Needed: the driven wheel of a two-part gear in a model-car servo. Heights are in mm from the shoulder of the pinion it is fixed to.

- It sits on that pinion's stub, 1.8 long: 11 teeth, module 0.5, 20°, shifted +0.4, turned down to 5.9 across.
- The stub's end runs against a bush. The wheel must stay clear of the bush.
- It is driven by a hardened pinion of 10 teeth, module 0.4, 20°, shifted +0.42, tip 5.12, at 8.8 centres, toothed from −0.5 to 1.8. The ratio is 34:10, with 0.02 backlash.
- A 6.5 collar turns 10.6 away from the wheel's axis, and another gear lies 0.4 below the shoulder.
- It passes 0.30 N m at stall, either way, in grease.

The torque of 0.30 N m at a 6.8 mm radius puts 44 N on small module 0.4 teeth. That calls for a hardened steel wheel to match its hardened pinion: 16MnCr5, turned as a flat disc, broached, hobbed and case-hardened.

The centres equal the standard distance for 44 teeth, so the wheel is shifted inward by the same 0.42 that the pinion is shifted outward. Its tip is then 14.06 mm, which clears the collar by 0.3 mm. The wheel alone is thinned for the 0.02 mm of backlash.

The hole copies the stub's teeth, 0.02 mm tight across the tips and 0.01 mm on the tooth thickness, so the joint has no play to add to the steering's. A shallow 140° countersink guides the stub in. The disc is 1.7 mm thick, 0.1 mm less than the stub, which keeps its face off the bush.

CAD program (FreeCAD, mm):

```python
"""Wheel 3, drawn upside down: z = 0 is its face by the bush, and the pinion's shoulder meets it at z = 1.7."""

import FreeCAD as App
import Part
from FreeCAD import Vector
from math import acos, cos, pi, radians, sin, tan

PRESSURE_ANGLE = 20


def involute(angle):
    return tan(angle) - angle


def stage(module, teeth, tips, centres, shift, backlash):
    """A pinion with full teeth, and its wheel: shifted to suit the centres, and thinned by the whole backlash."""
    pressure = radians(PRESSURE_ANGLE)
    working = acos(module * sum(teeth) / 2 * cos(pressure) / centres)
    both = sum(teeth) * (involute(working) - involute(pressure)) / (2 * tan(pressure))
    # each gear: module, teeth, shift, tip, thinned
    return (module, teeth[0], shift, tips[0], 0.0), (module, teeth[1], both - shift, tips[1], backlash)


def root_d(module, teeth, shift):
    return module * (teeth - 2.5 + 2 * shift)


IDLER_CENTRES = 8.8
OUTPUT_CENTRES = 10.6
WHEEL_3 = stage(0.4, (10, 34), (5.12, 14.06), IDLER_CENTRES, 0.42, 0.02)[1]
PINION_3 = stage(0.5, (11, 31), (6.9, 16.3), OUTPUT_CENTRES, 0.4, 0.02)[0]
STUB_D, FACE = 5.9, 1.7
STUB_FIT, FLANK_FIT, STUB_SINK = 0.02, 0.01, 140  # tight on tips and flanks; the angle of the hole's lead-in


def toothed(module, teeth, shift, tip, thinned):
    """Involute teeth, the first on +x."""
    pressure, pitch_r = radians(PRESSURE_ANGLE), module * teeth / 2
    base_r, root_r, tip_r = pitch_r * cos(pressure), root_d(module, teeth, shift) / 2, tip / 2
    thickness = module * (pi / 2 + 2 * shift * tan(pressure)) - thinned

    def flank(r, side, tooth=0):
        roll = acos(min(base_r / r, 1))
        turn = 2 * pi * tooth / teeth + side * (thickness / (2 * pitch_r) + involute(pressure) - involute(roll))
        return Vector(r * cos(turn), r * sin(turn), 0)

    fillet_r = root_r + module / 4  # the root is rounded below the mate's tip
    start_r = base_r if base_r - fillet_r > 0.04 else fillet_r
    radii = [start_r + (tip_r - start_r) * k / 4 for k in range(5)]
    rising, falling = Part.BSplineCurve(), Part.BSplineCurve()
    rising.interpolate([flank(r, -1) for r in radii])
    falling.interpolate([flank(r, 1) for r in reversed(radii)])

    # one pitch, end to end: up one flank, over the tip, down the other flank and through the root
    one_pitch = []
    if start_r > fillet_r:
        one_pitch.append(Part.LineSegment(flank(fillet_r, -1), flank(start_r, -1)))
    one_pitch += [rising, Part.Arc(flank(tip_r, -1), flank(tip_r, 0), flank(tip_r, 1)), falling]
    if start_r > fillet_r:
        one_pitch.append(Part.LineSegment(flank(start_r, 1), flank(fillet_r, 1)))
    one_pitch.append(Part.Arc(flank(fillet_r, 1), flank(root_r, 0, 0.5), flank(fillet_r, -1, 1)))

    edges = []
    for k in range(teeth):
        for curve in one_pitch:
            edges.append(curve.toShape().rotated(Vector(0, 0, 0), Vector(0, 0, 1), 360 * k / teeth))
    return Part.Face(Part.Wire(edges))


def countersink(d, z, angle):
    """A hole's lead-in, from a face at height z downward."""
    depth = d / 2 / tan(radians(angle / 2))
    return Part.makeCone(0, d / 2, depth, Vector(0, 0, z - depth))


def stub_hole():
    module, teeth, shift = PINION_3[:3]
    return toothed(module, teeth, shift, tip=STUB_D - STUB_FIT, thinned=FLANK_FIT)


wheel = toothed(*WHEEL_3).extrude(Vector(0, 0, FACE))
wheel = wheel.cut(stub_hole().extrude(Vector(0, 0, FACE)))
wheel = wheel.cut(countersink(STUB_D + 0.1, FACE, STUB_SINK))

result = wheel
Part.show(result)
```
